A drawing compass is set finely by a wheel in the middle of its threaded spindle, turned between finger and thumb. One turn changes the radius by up to 4.4 mm, and users must be able to set 0.2 mm.

Take the wheel's middle plane and the spindle's axis as datum. The spindle is 3 mm in diameter, with a knurled collar 3.3 mm across and 2.9 mm long, centred on the plane. Its two threads are of opposite hand, so the assembler must be able to tell the wheel's left side from its right.

With the legs closed and the push buttons pressed, an ear of each button comes within 0.9 mm of the middle plane, between radii of 2.8 and 5.8 mm. With the legs open, the wheel enters a relief in the head, 15.1 mm across and 7 mm wide. We need 300,000 a year.

Setting 0.2 mm takes 0.2 / 4.4 × 360 = 16° of turn. At 14.5 mm diameter that is 2 mm at the rim, which fingers can control, and the wheel still enters the head's relief.

The wheel is ABS, moulded directly round the spindle's knurled collar, so there is no separate fastening to slip or fit. The rim is 3.5 mm wide for grip, and its faces lie 1.75 mm from the middle plane. The buttons' ears would strike a flat wheel of that width. Each face is therefore dished 1 mm deep between diameters of 5.2 and 11.8 mm, which leaves a 1.5 mm web and clears the ears.

The rim is slightly crowned and has 30 flutes. They run along the axis, so the mould opens along them. A shallow dimple in one dish marks the left side.

The model, in CadQuery:

```python
"""Wheel."""

import cadquery as cq

EDGE_R, FLUTE_D = 0.5, 0.8
SPINDLE_D = 3
KNURL_D = 3.3
WHEEL_D, WHEEL_T, WHEEL_CROWN, WHEEL_FLUTES = 14.5, 3.5, 0.4, 30
WHEEL_HUB_D, WHEEL_DISH_D, WHEEL_WEB, DIMPLE_D = 5.2, 11.8, 1.5, 1.2

rim = WHEEL_D / 2 - WHEEL_CROWN
dish_r = (WHEEL_HUB_D + WHEEL_DISH_D) / 4

# The wheel is moulded round the knurled collar in the middle of the spindle
wheel = (
    cq.Workplane("XZ")
    .moveTo(rim, WHEEL_T / 2)
    .lineTo(SPINDLE_D / 2, WHEEL_T / 2)
    .lineTo(KNURL_D / 2, WHEEL_T / 2 - 0.3)
    .lineTo(KNURL_D / 2, -WHEEL_T / 2 + 0.3)
    .lineTo(SPINDLE_D / 2, -WHEEL_T / 2)
    .lineTo(rim, -WHEEL_T / 2)
    .threePointArc((WHEEL_D / 2, 0), (rim, WHEEL_T / 2))
    .close()
    .revolve(360, (0, 0, 0), (0, 1, 0))
)

# dished for the ears of the buttons, pressed with the legs closed
dish = (
    cq.Sketch()
    .push([(dish_r, face * WHEEL_T / 2) for face in (-1, 1)])
    .rect((WHEEL_DISH_D - WHEEL_HUB_D) / 2, WHEEL_T - WHEEL_WEB)
    .reset()
    .vertices()
    .fillet(EDGE_R)
)
wheel = wheel.cut(cq.Workplane("XZ").placeSketch(dish).revolve(360, (0, 0, 0), (0, 1, 0)))

flutes = (
    cq.Workplane("XY")
    .polarArray(WHEEL_D / 2 - 0.1, 180 / WHEEL_FLUTES, 360, WHEEL_FLUTES)
    .circle(FLUTE_D / 2)
    .extrude(WHEEL_T / 2, both=True)
)
wheel = wheel.cut(flutes)

# marks the left-hand side
dimple = (
    cq.Workplane("XY", origin=(dish_r, 0, 0.3 - WHEEL_WEB / 2))
    .circle(DIMPLE_D / 2)
    .extrude(-1)
)
wheel = wheel.cut(dimple)

result = wheel
```
